Background: the base of a bench router has two upright end plates, each 15 thick, 540 mm apart over their outer faces. One long side needs a rail that ties them together and covers the gap low down.

Measured from the plates' side faces and undersides:
- Each plate has two threads midway in its 15 mm thickness: an M4 in its side face, 27 up, and an M6 in its underside, 23 in.
- Machine feet screw into the M6 threads. Their studs are 14 long, their tops 20 across, and the other side of the base leaves 4 mm between foot and plate.
- A bearing block slides along the inside, 6 in from the side faces and 7 above the undersides.
- A crossbar passes overhead, 52 above the undersides.
- Each foot carries roughly 100 N.
- Chips and dust; 800 a year.

An angle does both jobs: one leg closes the side, the other lies under the plates where the feet clamp it. I extrude it in 6063-T6, saw it to 540 mm so that it covers both plates, drill it in a jig and anodise it.

It is 4 mm thick throughout, which matches the other side so the machine stands level, and leaves 10 mm of each foot stud in the plate. The lower leg is 40 wide and so covers the foot's 20 mm top from side to side. Lengthwise the foot's axis is only 7.5 mm from the rail's end, so its top stands out 2.5 mm past it; the 250 mm² or so that still bear carry 100 N at 0.4 N/mm², which is harmless.

The upright leg is 44 high over all and ends 12 mm below the passing crossbar. Its inner face lies on the plates' sides, which keeps the 6 mm to the sliding block. Two 4.5 mm holes take the M4 screws and two of 6.6 mm the studs.

CAD program (CadQuery, mm):

```python
"""Side rail. The origin is on the angle's outer corner at one end: the plates' side faces lie at x = -4, their undersides at z = 4."""

import cadquery as cq

CLEARANCE = {3: 3.4, 4: 4.5, 5: 5.5, 6: 6.6, 8: 9.0}
BASE_W, BASE_L = 400, 540
FOOT_H = 13
FOOT_X = 177
RAIL_T, RAIL_W, RAIL_H, RAIL_SCREW_Z = 4, 40, 44, 44
PLATE_T = 15

ENDS = (PLATE_T / 2, BASE_L - PLATE_T / 2)  # the end plates' middles
RAIL_X = BASE_W / 2 + RAIL_T
RAIL_SECTION = [(0, 0), (0, RAIL_H), (-RAIL_T, RAIL_H), (-RAIL_T, RAIL_T), (-RAIL_W, RAIL_T), (-RAIL_W, 0)]
RAIL_SCREWS = [(y, RAIL_SCREW_Z - FOOT_H) for y in ENDS]
RAIL_HOLES = [(FOOT_X - RAIL_X, y) for y in ENDS]

result = (
    cq.Workplane("XZ")
    .polyline(RAIL_SECTION)
    .close()
    .extrude(-BASE_L)
    .copyWorkplane(cq.Workplane("YZ"))
    .pushPoints(RAIL_SCREWS)
    .circle(CLEARANCE[4] / 2)
    .cutBlind(-RAIL_T)
    .copyWorkplane(cq.Workplane("XY"))
    .pushPoints(RAIL_HOLES)
    .circle(CLEARANCE[6] / 2)
    .cutBlind(RAIL_T)
)
```
